Halfway up a blender's arm, about 245 mm from the nearer end of a drawn stainless tube, a 10 mm shaft needs support so that it cannot whirl at its 10,000 rpm (12,000 at most). Design the part that holds the bearing there: a 10 x 26 x 8 mm ball bearing, fixed on the shaft between two 13.2 mm circlips, inside a 37 mm bore that varies by up to 0.2 mm. It is lowered in together with the shaft, must follow the shaft by about 0.15 mm as the arm heats to 100 °C, and must not rattle; 4,000 a year.

The bore is too rough for a bearing seat and too far in to machine cheaply, so the part must take up its variation and still hold the shaft firmly. I use a short cup, turned from 6061-T6 tube, that rests on one O-ring.

The cup is 36.6 mm across, 0.2 mm clear of the tube all round, so it slides in freely. A 3 mm O-ring on a 32.2 mm root has 2.4 mm of room and is squeezed by a fifth. Its groove lies over the middle of the bearing, so a side load does not tilt the cup. The rubber grips the tube, damps the shaft and gives way to the small movement from heat. I choose a hard grade, 90 Shore, because a soft support lowers the whirling speed.

The bearing sits in a 25.995 mm seat between a 2 mm lip and a circlip in a 27.2 mm groove. The lip's 22 mm bore clears the shaft's clips. Seat and grooves are cut in one chucking, so they run true.

CAD program (CadQuery, mm):

```python
"""Bearing carrier. A cup that holds the bearing under a circlip, and sits in the tube on an O-ring."""

import cadquery as cq

TUBE_D = 40
BEARING_D = 26
BEARING_W = 8
BEARING_SEAT = 25.995
BORE_GROOVE = 27.2
BORE_CLIP_T = 1.2
CARRIER_D, CARRIER_LONG, CARRIER_LIP = 36.6, 13.5, 2
O_ROOT = 32.2
O_GROOVE = 4
O_Z = 6

CARRIER_OUTSIDE = [(CARRIER_D / 2 - 0.5, 0), (CARRIER_D / 2, 0.5), (CARRIER_D / 2, CARRIER_LONG - 0.5), (CARRIER_D / 2 - 0.5, CARRIER_LONG)]
CARRIER_INSIDE = [(BEARING_D / 2 + 0.3, CARRIER_LONG), (BEARING_SEAT / 2, CARRIER_LONG - 0.3), (BEARING_SEAT / 2, CARRIER_LIP), (BEARING_D / 2 - 2, CARRIER_LIP), (BEARING_D / 2 - 2, 0)]

clip_groove = (
    cq.Workplane("XY", origin=(0, 0, CARRIER_LIP + BEARING_W))
    .circle(BORE_GROOVE / 2)
    .extrude(BORE_CLIP_T + 0.1)
)
o_ring_groove = (
    cq.Workplane("XY", origin=(0, 0, O_Z - O_GROOVE / 2))
    .circle(TUBE_D / 2)
    .circle(O_ROOT / 2)
    .extrude(O_GROOVE)
)

carrier = (
    cq.Workplane("XZ")
    .polyline(CARRIER_OUTSIDE + CARRIER_INSIDE)
    .close()
    .revolve(360, (0, 0, 0), (0, 1, 0))
    .cut(clip_groove)
    .cut(o_ring_groove)
)

result = carrier
```
